A small therapy machine has a sheet-steel box whose rear end this part closes, and a linear actuator inside pushes against it. The box's section, measured from the underside and the middle, has sides 60 mm out, ridges 124 mm high with a 4.5 mm outer radius, and between them a trough of 66 mm radius whose lowest point is 97 mm up. The actuator's two brackets lie on the inner face, with M3 threads 28.5 mm either side of the middle, 16 and 59 mm up. They push or pull with up to 282 N in all. Patients and staff touch the outside, and 300 machines are built a year.

The wall has to take the actuator's force across its face and finish the box without a sharp rim. It is laser cut from 2.5 mm DC01 to the full outer section of the box, so it caps the shell's end and can be welded all round that joint.

Four 3.4 mm holes take the M3 screws from outside into the brackets' threads. Shared evenly, 282 N is about 71 N a screw. The screws sit on a 57 x 43 mm rectangle, which spreads the push over the sheet.

The outer rim is milled to a 2 mm radius along the sides, ridges and trough, where hands and forearms meet it. The bottom edge stays square. The wall is powder coated together with the box after the weld is dressed.

The part in build123d (millimetres):

```python
"""Rear wall, lying flat: x is from the box's middle, y is up from its underside, and the outer face is on z = 0."""

from math import cos, radians, sin, tan
from build123d import *

BOX_W = 120
BOX_H = 124
WALL = 2.5
RIDGE_R, END_R = 4.5, 2  # the ridges, and the blend round each end of the box
TROUGH_R, TROUGH_ANGLE = 66, 50
NOTCH_W, NOTCH_H, NOTCH_R = 44, 77, 6  # an opening that only the box's front wall has
M3_CLEAR = 3.4
EDGE_R = 0.6
TAIL_Z = 37.5
TAIL_SCREW_W, TAIL_SCREW_H = 57, 43
SIDE = BOX_W / 2
TROUGH_FLAT = (SIDE - RIDGE_R - (TROUGH_R + RIDGE_R) * sin(radians(TROUGH_ANGLE))) / cos(radians(TROUGH_ANGLE))
TROUGH_Z = BOX_H - (TROUGH_R + RIDGE_R) * (1 - cos(radians(TROUGH_ANGLE))) - TROUGH_FLAT * sin(radians(TROUGH_ANGLE))
TAIL_SCREWS = [(s * TAIL_SCREW_W / 2, TAIL_Z + k * TAIL_SCREW_H / 2) for s in (-1, 1) for k in (-1, 1)]


def rounded(corners, close=False):
    """A line through corners (x, y, radius), each rounded by its own radius."""
    points = [Vector(c[0], c[1]) for c in corners]
    spans = []
    for n, (point, corner) in enumerate(zip(points, corners)):
        if len(corner) < 3:
            spans.append((point,))
            continue
        back, on = (points[n - 1] - point).normalized(), (points[(n + 1) % len(points)] - point).normalized()
        half = radians(back.get_angle(on)) / 2
        reach, bulge = corner[2] / tan(half), corner[2] / sin(half) - corner[2]
        spans.append((point + back * reach, point + (back + on).normalized() * bulge, point + on * reach))
    edges = []
    for n, span in enumerate(spans):
        if len(span) == 3:
            edges.append(Edge.make_three_point_arc(*span))
        if close or n + 1 < len(spans):
            edges.append(Edge.make_line(span[-1], spans[(n + 1) % len(spans)][0]))
    return edges


def both_sides(half):
    """Corners of the right half, after their mirror image."""
    return [(-c[0], *c[1:]) for c in half[::-1] if c[0]] + list(half)


def outline(corners):
    face = Face(Wire(rounded(corners, close=True)))
    return face if face.normal_at().Z > 0 else -face


def box_corners(depth, bottom):
    """Sides, ridges and trough, so far under the outer skin."""
    y, slope = SIDE - depth, tan(radians(TROUGH_ANGLE))
    valley = TROUGH_Z + TROUGH_R - (TROUGH_R + depth) / cos(radians(TROUGH_ANGLE))
    return both_sides([(0, valley, TROUGH_R + depth), (y, valley + y * slope, RIDGE_R - depth), (y, bottom)])


holes = [(M3_CLEAR, TAIL_SCREWS)]
notch = False

with BuildPart() as wall:
    with BuildSketch():
        add(outline(box_corners(0, 0)))
    extrude(amount=-WALL - END_R)
    fillet(wall.edges().group_by(Axis.Z)[-1].filter_by(lambda e: e.center().Y > 1), END_R)
    split(bisect_by=Plane.XY.offset(-WALL))
    with BuildSketch():
        for d, places in holes:
            with Locations(*places):
                Circle(d / 2)
    extrude(amount=-WALL, mode=Mode.SUBTRACT)
    if notch:
        with BuildSketch():
            RectangleRounded(NOTCH_W, 2 * NOTCH_H, NOTCH_R)
        extrude(amount=-WALL, mode=Mode.SUBTRACT)
        fillet(wall.edges(Select.LAST).group_by(Axis.Z)[-1].filter_by(lambda e: e.center().Y > 1), EDGE_R)

result = wall.part
```
